Rain must not reach the upper bearing of a sweeper's steering spindle. A rubber lip seal closes the housing there, and it needs a surface to run on.

Heights start at the top of the bearing's inner ring:

- Spindle diameter 30.02 mm.
- The seal is made for a 40 mm shaft and fills the space from 4.25 to 11.25 mm.
- A lock nut, M30 and 45 mm across, sets the bearing by pressing down through this part. It must not rub on the seal.
- The spindle turns 70° each way at up to 40° a second.

Water and road dirt lie on the seal's outer side. 150 a year. The part should be renewable without a new spindle.

The lip wears a groove in time, so it gets a loose ring of its own and the spindle is spared. I turn it from stainless 304, because rust under the lip would cut the rubber. That steel is soft, but the surface moves at only 0.7 × 20 = 14 mm/s.

The outside is 40 mm, for the seal. A bore of 30.1 mm slides over the spindle with 0.08 mm of play, which puts the ring at most 0.04 mm off centre. That play is also a way for rain round the seal, under the nut and down the bore, and bare metal faces don't surely stop it. So I have the ring fitted over a thin line of non-hardening sealant, laid round the spindle just above the bearing; the bore's chamfer takes the surplus, and the ring can still be drawn off when it is worn. At 12 mm long it holds the nut 0.75 mm above the seal.

The end faces pass the nut's force to the bearing, so bore and outside are turned in one chucking and the ring is then faced to length. Turning leaves a fine spiral, which would wear the lip and could carry water under it, so the outside is polished with abrasive tape, without feed along the axis, to Ra 0.2 to 0.8 µm. The bore has 0.4 mm chamfers. The outer edges need larger ones to help the lip over: chamfers of 0.5 mm would start at 39 mm, and the free lip is narrower than that, so it could catch and tear. Both outer edges therefore have chamfers 1.5 mm deep and 2.6 mm long, which start at the usual 37 mm and leave the full 40 mm from 2.6 to 9.4 mm for the lip, which runs at about 6 mm.

CAD program (CadQuery, mm):

```python
"""Seal sleeve. Between the upper bearing and its nut; the upper lip seal runs on it."""

import cadquery as cq

# Fitted over a thin line of non-hardening sealant round the spindle
SEAL_SLEEVE = (30.1, 40, 12, (1.5, 2.6))  # bore, outside, length; depth and length of the outer chamfers, which help the seal's lip over


def sleeve_outline(bore, outside, length, lead=(0.5, 0.5)):
    r, out, (deep, long) = bore / 2, outside / 2, lead
    return [(r + 0.4, 0), (out - deep, 0), (out, long), (out, length - long), (out - deep, length), (r + 0.4, length), (r, length - 0.4), (r, 0.4)]


def make_sleeve(size):
    return cq.Workplane("XZ").polyline(sleeve_outline(*size)).close().revolve(360, (0, 0, 0), (0, 1, 0))


result = make_sleeve(SEAL_SLEEVE)
```
